In a tool box with drawers, each ball slide needs a support that spans from front to back, 6,000 a year. Taking the front sheet's outer face and the slide's mid height as datum, the front and back sheets are 1.5 mm thick, the back one's outer face is 403.5 mm behind and may stray by half a millimetre, and each has an upright slot 1.7 x 12.2 mm; the front one's inner side is open to the notch that the slide comes out through. The slide, 380 long and 27 high, lies against the support's inner face, in line with the slots' inner edges, and is held by two 4.8 mm rivets 30 and 360 mm back; half a loaded drawer, 137 N, acts up to 85 mm ahead of the front sheet, and outward there is 60 mm of room.

The slots can do the locating, so the support is cut with a tab at each end and needs no fixture for its position. The front slot doesn't stop the tab inward, so the tab is held out against the slot's outer edge while it is welded. It is laser cut from 1.52 mm DC01, folded to a channel and welded at the tabs.

The web is 24 mm high, and the 14 mm flanges point outward, away from the slide. The channel's shoulders bear on the back of the front sheet. At the rear they stop 0.6 mm short, so the tab takes up what the box's depth strays. Both tabs end flush with the outer faces.

With the drawer fully out, the front end carries 137 x 487 / 402 = 166 N. At the first rivet, 30 mm in, that makes 5.0 N·m on about 545 mm³, or 9 MPa; stress doesn't set the thickness, and the common sheet will do. The rivet holes are 5.1 mm.

CAD program (FreeCAD, mm):

```python
"""Runner. A channel that carries a slide. Its shoulders bear on the front sheet, and its rear tab takes up what the box's depth strays.

y runs to the rear from the middle of the box's depth, so the front sheet's outer face is at FRONT + T; z = 0 is the slide's mid height.
"""

import FreeCAD as App
import Part
from FreeCAD import Vector

T, BEND_R = 1.52, 1.5  # 16 gauge, and its inside radius
RIVET_HOLE = 5.1
DEPTH = 405
FRONT, BACK = -DEPTH / 2, DEPTH / 2
PAN_L = 390
SLIDE_PITCH = 330
SLIDE_X = 285
SLIDE_Y = FRONT + T + PAN_L / 2
RUNNER_H = 24
RUNNER_FLANGE = 14
TAB_H = 12
SIDES = (-1, 1)
SLIDE_RIVETS = [(s * SLIDE_PITCH / 2, 0) for s in SIDES]

x, front, back = SLIDE_X, FRONT + 2 * T, BACK - T - 0.6


def bent_block(x_min, height, radius):
    """A block from x_min to the flanges' ends, its two long edges at x_min rounded."""
    block = Part.makeBox(
        x + RUNNER_FLANGE - x_min, back - front, height, Vector(x_min, front, -height / 2)
    )
    bends = []
    for edge in block.Edges:
        a, b = [v.Point for v in edge.Vertexes]
        if abs(a.y - b.y) > 1e-6 and abs(a.x - x_min) < 1e-6:
            bends.append(edge)
    return block.makeFillet(radius, bends)


inside = bent_block(x + T, RUNNER_H - 2 * T, BEND_R)
tab = Part.makeBox(T, DEPTH - T, TAB_H, Vector(x, FRONT + T, -TAB_H / 2))
rivet_holes = [
    Part.makeCylinder(RIVET_HOLE / 2, RUNNER_FLANGE, Vector(x, SLIDE_Y + y, z), Vector(1, 0, 0))
    for y, z in SLIDE_RIVETS
]

runner = bent_block(x, RUNNER_H, BEND_R + T).cut(inside).fuse(tab).removeSplitter()
for hole in rivet_holes:
    runner = runner.cut(hole)

result = runner
Part.show(result)
```
